A robot forearm continues in a carbon tube, 160 mm outside and 150 inside, and this part joins the tube to the cast housing. The housing's end face has a 120 mm bore, 6 deep, eighteen M6 threads on a 146 circle and a 4 mm dowel on the same circle. The tube starts 42 mm from that face and has a notch for a 4 mm dowel. M6 × 20 cap screws must go in from the tube's side with the tube already in place, and nothing may stand outside 160 mm. A cable runs through the middle. Bending reaches 950 N m; 40 a year.

Screws that go in beside a finished tube need a gap to enter by. Behind a flange 10 mm thick the part narrows to a neck of 134 mm for 26.5 mm, just enough for a screw 26 mm long over its head.

The weakest section is the sleeve, 149.8 mm outside and 141 inside. Its modulus is 71,000 mm³, so even without the tube's help 950 N m gives 13 MPa. The most loaded flange screw sees 2 × 950 / (18 × 0.073) = 1.4 kN.

Beyond the neck a sleeve of 149.8 mm goes 60 mm into the tube and leaves 0.1 mm for glue all round. Bending shears the glue by 950,000 / (π × 75² × 60) = 0.9 MPa. Dowel holes in flange and sleeve clock the joint. All of it is round, so it is turned from 6061 tube, drilled and anodised.

The part in build123d (millimetres):

```python
"""Inner tube fitting."""

import math
from dataclasses import dataclass
from build123d import *

LEAD = 0.5  # lead-in chamfer of pilots, seats and shaft ends
DOWN = (0, 0, -1)
UNDER = (0, -1, 0)


def pilot(radius):
    """The radius of a spigot that slips into a bore of this radius."""
    return radius - max(0.02, round(radius / 1400, 2))


def polar(radius, angle, about=(0, 0)):
    return about[0] + radius * math.cos(math.radians(angle)), about[1] + radius * math.sin(math.radians(angle))


def bolt_circle(radius, count, start=0, about=(0, 0)):
    return [polar(radius, start + 360 * k / count, about) for k in range(count)]


def on(plane, points):
    """Points of a sketch in space; a number stands for the plane at that z."""
    plane = plane if isinstance(plane, Plane) else Plane.XY.offset(plane)
    return [tuple(plane.from_local_coords(p)) for p in points]


def broken(points):
    """A closed profile with each corner (r, z, chamfer) cut off."""
    out = []
    for k, p in enumerate(points):
        here = Vector(p[0], p[1])
        ends = [here + (Vector(*points[i % len(points)][:2]) - here).normalized() * p[2] for i in (k - 1, k + 1)] if len(p) > 2 else [here]
        out += [(v.X, v.Y) for v in ends]
    return out


def half_section(points):
    """The half section of a round piece about z, from its (r, z) corners."""
    return Face(Wire.make_polygon([(r, 0, z) for r, z in broken(points)]))


CLEARANCE = {3: 3.4, 4: 4.5, 5: 5.5, 6: 6.6, 8: 9, 10: 11, 12: 13.5, 16: 18.5}
COUNTERBORE = {4: 8, 5: 9.5, 6: 11, 8: 15, 10: 18, 12: 19}
DRILL_POINT = 0.3  # height of a 118 degree point over its diameter


@dataclass(frozen=True)
class Holes:
    """Like holes in one face. They start at the points, and way points out of the metal."""
    points: list
    way: tuple
    d: float
    depth: float
    through: bool = False
    thread: float = 0
    pitch: float = 0
    thread_depth: float = 0
    reamed: bool = False
    counterbore: tuple = ()
    countersink: float = 0

    def seats(self, rise=0.0):
        """Where the heads of their screws bear."""
        sunk = self.counterbore[1] if self.counterbore else 0
        return [Plane(p, z_dir=self.way).offset(rise - sunk).location for p in self.points]

    def threads(self):
        return [{"male": False, "d": self.thread, "pitch": self.pitch, "from": list(p), "to": list(Vector(p) - Vector(self.way) * self.thread_depth)}
                for p in self.points if self.thread]


def clearing(points, way, size, depth, sunk=0, countersunk=False):
    return Holes(points, way, CLEARANCE[size], depth, True, counterbore=(COUNTERBORE[size], sunk) if sunk else (), countersink=2.24 * size * countersunk)


def reamed(points, way, d, depth, through=False):
    return Holes(points, way, d, depth, through, reamed=True)


class Drilling(BasePartObject):
    """Hole feature: all the holes of the given groups, with drill point, thread (plain), counterbore or countersink."""

    def __init__(self, *groups):
        tools = []
        for g in groups:
            r, wall = g.d / 2, []
            if g.counterbore:
                wall += [(g.counterbore[0] / 2, 0), (g.counterbore[0] / 2, -g.counterbore[1])]
            top = wall[-1][1] if wall else 0
            if g.countersink:
                wall += [(g.countersink / 2, 0), (r, r - g.countersink / 2)]
            elif g.thread:
                wall += [(g.thread / 2, top), (g.thread / 2, -g.thread_depth), (r, -g.thread_depth)]
            else:
                wall += [(r, top)]
            wall += [(r, -g.depth), (0, -g.depth - (0 if g.through else DRILL_POINT * g.d))]
            hole = Solid.revolve(half_section([(0, 0), *dict.fromkeys(wall)]), 360, Axis.Z)
            tools += [Plane(p, z_dir=g.way).location * hole for p in g.points]
        super().__init__(Compound(tools), mode=Mode.SUBTRACT)


DOWEL = (4, 12)
TUBE_R, TUBE_PILOT_R, TUBE_PILOT = 80, 60, 5
TUBE_SCREWS = bolt_circle(73, 18, 90)  # the screws' heads face the tube, and take a ball-end key held at 20 degrees
TUBE_DOWEL_AT = [polar(73, 0)]  # clocks each screwed joint of the tube
TUBE_FLANGE = 10
CARBON_FROM, CARBON_TO, CARBON_WALL = 42, 285, 5
GLUE_LAP, GLUE_GAP = 60, 0.1
SLEEVE_DOWELS = (CARBON_FROM + 3, CARBON_TO - 3)
SLEEVE_R, SLEEVE_BORE_R = TUBE_R - CARBON_WALL - GLUE_GAP, 70.5
TUBE_NECK_R = 67
INNER_FITTING = (
    [(pilot(TUBE_PILOT_R), -TUBE_PILOT, LEAD), (pilot(TUBE_PILOT_R), 0), (TUBE_R, 0, LEAD), (TUBE_R, TUBE_FLANGE, LEAD), (TUBE_NECK_R, TUBE_FLANGE),
     (TUBE_NECK_R, CARBON_FROM - 5.5), (TUBE_R - 3, CARBON_FROM - 1), (TUBE_R - 3, CARBON_FROM), (SLEEVE_R, CARBON_FROM), (SLEEVE_R, CARBON_FROM + GLUE_LAP, 1)],
    [(56, -TUBE_PILOT, 1), (56, CARBON_FROM - 8), (SLEEVE_BORE_R, CARBON_FROM + 8), (SLEEVE_BORE_R, CARBON_FROM + GLUE_LAP, 1)])
INNER_FITTING_HOLES = {"screws": clearing(on(0, TUBE_SCREWS), DOWN, 6, TUBE_FLANGE), "dowel": reamed(on(0, TUBE_DOWEL_AT), DOWN, DOWEL[0], 7)}
SLEEVE_HOLES = [reamed([(0, -SLEEVE_R, z)], UNDER, DOWEL[0], 19, through=True) for z in SLEEVE_DOWELS]
profile = INNER_FITTING
holes = INNER_FITTING_HOLES | {"sleeve": SLEEVE_HOLES[0]}

outside, inside = profile
with BuildPart() as piece:
    revolve(half_section(outside + (inside[::-1] or [(0, outside[-1][1]), (0, outside[0][1])])), Axis.Z)
    if holes:
        Drilling(*holes.values())

result = piece.part
```
